- Needed: a mount for the stepper motor that shifts a dispensing head between rows of wells, through a lead screw.
- Motor: NEMA 14, 35 mm square, with its face upright and looking forward. It has a 22 mm boss 2 mm high, and M3 threads on a 26 mm square.
- Screw axis: level, 30 mm above a steel deck.
- Deck: two M3 threads, 10 mm to either side of the axis and 12 mm behind the motor's face.
- Room: a plastic housing is lowered over the drive, to 7 mm above the deck. From 18 mm behind the motor's face, its opening is only 40 mm wide, centred on the axis.
- Load: 5 N along the screw in use. The motor is set to 0.037 N m and the screw has 1 mm lead, so a run against the end stop pushes much harder, either way.
- Indoors, 10 to 40 °C.
- Yearly need: 500.

The end stop sets the strength here, not the 5 N of normal work. Without any friction, the screw could push with 2π x 37/1 = 230 N, 30 mm above the deck.

A single bend in 2.66 mm mild steel S235 carries that. The weakest place is the foot across its two screw holes, where 31.2 mm of width remains: 230 x 28.7/(31.2 x 2.66²/6) = 180 MPa, against a yield of 235 MPa. Friction in the screw lowers the real figure. In 1.9 mm sheet the same push would give about 350 MPa and bend the foot.

The blank is laser-cut, bent and zinc-plated. It is 38 mm wide, which covers the motor. Only the motor stands in the housing's 40 mm opening, with 2.5 mm on each side. The last 2 mm of the foot reach that opening too, but lie 4.3 mm below the housing.

The motor's boss sits in a 22.5 mm hole and doesn't come through the sheet. The foot runs 20 mm back under the motor, which keeps the drive short. Its screws go in before the motor does.

CAD program (FreeCAD, mm):

```python
"""Motor bracket."""

import FreeCAD as App
import Part
from FreeCAD import Vector
from math import sqrt

Y = Vector(0, 1, 0)
Z = Vector(0, 0, 1)
HEAVY = 2.66
DECK_Z = 70
MOTOR_HOLES = [(x, y) for x in (-13, 13) for y in (-13, 13)]  # NEMA 14
Y_SCREW_Z = 100
Y_BRACKET_HOLES = [(-10, 12), (10, 12)]


def pegs(points, d, length, way=Z):
    """Round bosses that run from the points along way."""
    return [Part.makeCylinder(d / 2, length, Vector(*p), way) for p in points]


def holes(shape, points, d, depth, way=Z):
    return shape.cut(pegs(points, d, depth, way))


def level(points, z):
    return [(x, y, z) for x, y in points]


def folded(x, t, depth, height):
    """The section, at x, of sheet of thickness t, bent once into a foot and an upright with an inside radius of t."""
    def at(y, z):
        return Vector(x, y, z)

    def bend(r):
        return at(t - r / sqrt(2), 2 * t - r / sqrt(2))

    edges = [
        Part.LineSegment(at(depth, 0), at(t, 0)),
        Part.Arc(at(t, 0), bend(2 * t), at(-t, 2 * t)),
        Part.LineSegment(at(-t, 2 * t), at(-t, height)),
        Part.LineSegment(at(-t, height), at(0, height)),
        Part.LineSegment(at(0, height), at(0, 2 * t)),
        Part.Arc(at(0, 2 * t), bend(t), at(t, t)),
        Part.LineSegment(at(t, t), at(depth, t)),
        Part.LineSegment(at(depth, t), at(depth, 0)),
    ]
    return Part.Face(Part.Wire([e.toShape() for e in edges]))


t, axis = HEAVY, Y_SCREW_Z - DECK_Z
bracket = folded(-19, t, 20, axis + 19).extrude(Vector(2 * 19, 0, 0))
bracket = holes(bracket, [(0, 0, axis)], 22.5, t, -Y)
bracket = holes(bracket, [(x, 0, axis + z) for x, z in MOTOR_HOLES], 3.4, t, -Y)
bracket = holes(bracket, level(Y_BRACKET_HOLES, 0), 3.4, t)

result = bracket
Part.show(result)
```
